This piece carries the left end of a microscope's focus worm and holds the two fixed races of its ball reducer. Measure from the stand's seat face, outward positive.

- Stand: seat face 44 mm across, with a 24 mm pilot hole; M2.5 threads 19 mm above and below the axis.
- Worm, stainless steel: 14.95 mm journal from -18.2 to -6.2; 18.5 mm thrust flange from -6.2 to +0.3, its edges broken by 0.25 mm.
- Races: 27.95 mm in diameter, from +1.8 to +16.6, pressed inward by a 150 N spring washer.
- Ring nut behind the washer: M29x1, from +17.2 to +20.2.
- A knob turns around it all: bore 45 mm at +0.8, narrowing to 37.5 mm at its floor at +20.8.
- Nothing may pass -17.5.

Races and journal must share one axis. A spring washer at the worm's other end holds the flange against this piece with 40 N, and forcing the knob at a stop adds 156 N. It is greased for life. Make 2,000 a year.

Races and journal on one axis means boring both without re-chucking. So the bores step down from the outer end: thread M29x1, 28 mm race seat, 19.5 mm room for the worm's flange, 15 mm bearing. I turn it from brass C360, which cuts cleanly and runs well against a greased steel journal, so no separate bush is needed.

The bearing is 10.95 mm long. Its shoulder at -6.25 takes the thrust, 40 + 156 = 196 N. With the edges of shoulder and flange broken by 0.25 mm, they meet on the ring between 15.5 and 18 mm, 66 mm². That is 3.0 MPa, still light for greased brass turned by hand.

Outside, a 23.98 mm pilot centres the piece in the stand, and a 43 mm flange, 2 mm thick, takes the two screws. The 33 mm barrel leaves 2 mm of wall at the thread and room for the screw heads beside it. It ends at +20.2, flush with the nut and 0.6 mm short of the knob's floor.

The model, in CadQuery:

```python
"""Reducer housing. z runs along the worm: the stand's seat face is at z = -29.2, outward is -z, and x points up."""

import cadquery as cq

PLAY = 0.05
WAVE_GAP = 0.6
CLEAR = {2: 2.4, 2.5: 2.9, 3: 3.4, 4: 4.5}
COLUMN_X = 29.5
BEARING_X, NUT_THREAD = COLUMN_X - 0.3, (29, 1)
BALL_X = -38.4
RACE_HALF = 7.4
FLANGE_X = -23

RACE_X = (BALL_X + RACE_HALF, BALL_X - RACE_HALF)
NUT_X = (RACE_X[1] - WAVE_GAP, RACE_X[1] - WAVE_GAP - 3)

pilot, flange, r = 24, 43, 19  # pilot, flange, radius of the two screws
d, pitch = NUT_THREAD

# outline of (diameter, z)
outline = [
    (pilot - 0.02, -21),
    (pilot - 0.02, -BEARING_X),
    (flange, -BEARING_X),
    (flange, -BEARING_X - 2),
    (33, -BEARING_X - 2),
    (33, NUT_X[1]),
    (d, NUT_X[1]),
    (d, NUT_X[0] + 0.8),
    (d - pitch, NUT_X[0] + 0.8),
    (d - pitch, RACE_X[0]),
    (19.5, RACE_X[0]),
    (19.5, FLANGE_X + PLAY),
    (15, FLANGE_X + PLAY),
    (15, -12),
    (19.5, -12),
    (19.5, -21),
]

# square outside edges to break
broken = [outline[i] for i in (0, 2, 3, 5, 6, 10, 12, 13, 14)]


def is_broken(edge):
    return any(
        abs(2 * edge.radius() - dia) < 0.01 and abs(edge.Center().z - z) < 0.01
        for dia, z in broken
    )


body = (
    cq.Workplane("XZ")
    .polyline([(dia / 2, z) for dia, z in outline])
    .close()
    .revolve(360, (0, 0, 0), (0, 1, 0))
    .edges("%CIRCLE")
    .filter(is_broken)
    .chamfer(0.25)
)

screws = (
    cq.Workplane("XY", origin=(0, 0, -BEARING_X))
    .pushPoints([(-r, 0), (r, 0)])
    .circle(CLEAR[2.5] / 2)
    .extrude(-2)
)

result = body.cut(screws)
```
